This lid closes the electronics body of a submersible robot and must come off for service. The body's top face is 80 mm wide from y = -38 to 109, widens to 110 mm by y = 129 and ends at y = 163 against an upright rear plate. Its opening runs from y = -32 to 158.5 and is 71 mm wide, 3.5 mm less on the right (-x) from y = 35 to 107, and 101 mm at the rear, with an O-ring cord lying in the body round it. M3 threads stand at (±35.5, -33.5), (±35.5, 35), (±35.5, 107) and (±50.5, 158.5), in bosses of 7 mm radius that jut into the opening. Ahead of y = -38 a neighbouring roof stands 4.5 mm higher than the body, and carries a round collar of 155 mm centred at y = -118. Pressure is 1 bar, from outside at depth or from inside up to a relief valve's setting. Yearly need: 100.

A lid over a cord seal has to stay flat between its screws, so the rim is 9 mm deep while the middle is pocketed from below to a 2.5 mm skin. Up to y = 107 the skin spans at most 67.6 mm and sees 0.1 x 67.6² / (2 x 2.5²) = 37 MPa. At the rear it spans 97.6 mm; even without help from the rear rim it would see no more than 0.1 x 97.6² / (2 x 2.5²) = 76 MPa there, and 6061-T6 yields at about 240 MPa. It is milled from 6061 on both sides; a hundred a year would not pay for a die.

A lip 1.5 mm high drops into the opening with 0.2 mm of play and locates the cover, so no dowels are needed. The eight screw heads sink below the top face, where they can't catch rope. At the front the cover is cut to 155.8 mm round the collar, and its underside is relieved by 4.7 mm to clear the higher roof by 0.2 mm. The top edges have a 1 mm radius. A shallow recess of 50 x 34 mm lies in the top and leaves 1.9 mm of skin, which sees about 32 MPa at mid-span.

The model, in CadQuery:

```python
"""Top cover."""

import cadquery as cq

CLEARANCE = {2: 2.4, 2.5: 2.9, 3: 3.4, 4: 4.5, 5: 5.5, 6: 6.6}
CAP_HEAD = {2: 3.8, 2.5: 4.5, 3: 5.5, 4: 7, 5: 8.5, 6: 10}  # ISO 4762
HALF, WALL, BOSS_R, CORNER_R = 40, 4.5, 7, 5.5
INNER = HALF - WALL
BODY_FRONT = -38
BODY_REAR = 163
BODY_H = 52
FLARE_FROM = 109
FLARE_TO = 155
FLARE_HALF = 74
COVER_HALF = 55
COVER_T = 9
COVER_SKIN = 2.5
COVER_EDGE_R = 1
COVER_RECESS, COVER_RECESS_Y, COVER_RECESS_DEPTH = (50, 34), -11, 0.6
COVER_LIP, COVER_LIP_T = 1.5, 1.7  # locates the cover in the body's opening
COVER_SEAT = COVER_T - 3.3
COVER_KINK = FLARE_FROM + (FLARE_TO - FLARE_FROM) * (COVER_HALF - HALF) / (FLARE_HALF - HALF)
BODY_BOSSES = [(INNER, -33.5), (INNER, 35), (INNER, 107), (COVER_HALF - WALL, BODY_REAR - WALL)]
PAN_Y = -118
FLOOR_T = 3
HEAD_H = 53
HEAD_Z = FLOOR_T + 0.5  # the front neighbour's underside, above the body's underside
COVER_REBATE = HEAD_Z + HEAD_H - BODY_H + 0.2
COLLAR_R = 77.5
OVERLAP = 5  # each half of the opening reaches this far past the middle
SIDES = (-1, 1)


def both_sides(points):
    return [(s * x, y) for x, y in points for s in SIDES]


def half_room(points, inset, height):
    """The +x half of a milled pocket that winds round its screw bosses."""
    start, end = (-OVERLAP, points[0][1]), (-OVERLAP, points[-1][1])
    wire = (
        cq.Sketch()
        .polygon([start, *points, end, start])
        .push(BODY_BOSSES)
        .circle(BOSS_R, mode="s")
        .reset()
        .vertices(cq.selectors.BoxSelector((1, -100, -1), (100, 200, 1)))
        .fillet(CORNER_R)
        .reset()
        .wires()
        .val()
    )
    return cq.Workplane("XY").newObject(wire.offset2D(-inset)).toPending().extrude(height)


def body_room(inset, height):
    """The body's opening; its right wall (-x) is thicker from y = 35 to 107."""
    rear = [(COVER_HALF - WALL, 131), (COVER_HALF - WALL, BODY_REAR - WALL)]
    front, middle, last = (INNER, BODY_FRONT + 6), BODY_BOSSES[1], (INNER, 110.5)
    left = half_room([front, last, *rear], inset, height)
    right = half_room(
        [front, middle, (INNER - 3.5, middle[1]), (INNER - 3.5, 107), last, *rear], inset, height
    )
    return left.union(right.mirror("YZ"))


def upright_at(y):
    return cq.selectors.BoxSelector((-100, y - 1, 0), (100, y + 1, COVER_T))


plan = [(HALF, BODY_FRONT - 10), (HALF, FLARE_FROM), (COVER_HALF, COVER_KINK), (COVER_HALF, BODY_REAR - 0.2)]
cover = (
    cq.Workplane("XY")
    .polyline([*plan, *((-x, y) for x, y in reversed(plan))])
    .close()
    .extrude(COVER_T)
    .edges("|Z")
    .edges(upright_at(FLARE_FROM))
    .fillet(10)
    .edges("|Z")
    .edges(upright_at(COVER_KINK))
    .fillet(5)
)
collar = cq.Workplane("XY", origin=(0, PAN_Y, 0)).circle(COLLAR_R + 0.4).extrude(COVER_T)
cover = cover.cut(collar).faces(">Z").edges().fillet(COVER_EDGE_R)

rebate = (
    cq.Workplane("XY")
    .box(100, 20, COVER_REBATE, centered=(True, False, False))
    .translate((0, BODY_FRONT + 0.2 - 20, 0))
)
lip = body_room(0.2, COVER_LIP).translate((0, 0, -COVER_LIP))
pocket = body_room(COVER_LIP_T, COVER_T + COVER_LIP).translate((0, 0, -COVER_SKIN - COVER_LIP))
cover = cover.cut(rebate).union(lip).cut(pocket)

cover = (
    cover.faces(">Z")
    .workplane(origin=(0, COVER_RECESS_Y, COVER_T))
    .placeSketch(cq.Sketch().rect(*COVER_RECESS).vertices().fillet(CORNER_R))
    .cutBlind(-COVER_RECESS_DEPTH)
    .faces(">Z")
    .workplane(origin=(0, 0, COVER_T))
    .pushPoints(both_sides(BODY_BOSSES))
    .cboreHole(CLEARANCE[3], CAP_HEAD[3] + 0.5, COVER_T - COVER_SEAT)
)

result = cover
```
